- Upright on which a fork slides to keep wood from lifting when a mortising chisel is drawn out.
- Datum: the flat iron pad that the post stands on, 10.5 mm above the work table.
- Foot: a hexagonal hole, 12.1 mm across flats, in a steel bar from 0 to 23 mm. A set screw bears on one flat at 11.5 mm. A corner of the hexagon points at the chisel.
- Fork: its hexagonal hole is 12.2 mm across flats and 37 mm high. A hand screw bears on a flat 27 mm above the fork's underside.
- The fork must hold work 45 to 89 mm high with its whole hole on the post, and lift off at the top.
- Load: 400 N upwards on the fork, 101 mm from the post's axis.
- Quantity: 3,000 a year, for a dusty shop.

Bending governs: 400 N x 101 mm = 40.4 Nm. With a corner towards the load, a 12 mm hexagon has a modulus of 180 mm³, so the stress is 224 MPa. Mild steel would be close to yield, so I take C45, as hexagonal bar cut to length and blackened.

The hexagon stops the fork from turning and gives both screws a flat to bear on.

For 89 mm work the fork's underside is 78.5 mm above the pad, and its hole ends at 115.5 mm. I make the post 124 mm long, which leaves 8.5 mm above that. Both ends are chamfered, so the post enters its foot and the fork drops on easily.

The reserve is limited. I estimate yield at 600 to 900 N, so a jammed chisel has to be worked loose, not wrenched out.

The model, in OpenSCAD:

```openscad
// Hold-down post.

$fn = 96;

HEX_AF = 12;
HEX_L = 124;

corner = HEX_AF / sqrt(3);

module envelope() {
    rotate_extrude()
        polygon([
            [0, 0],
            [corner - 1.5, 0],
            [corner + 0.5, 2],
            [corner + 0.5, HEX_L - 2],
            [corner - 1.5, HEX_L],
            [0, HEX_L],
        ]);
}

module post() {
    intersection() {
        cylinder(r = corner, h = HEX_L, $fn = 6);
        envelope();
    }
}

post();
```
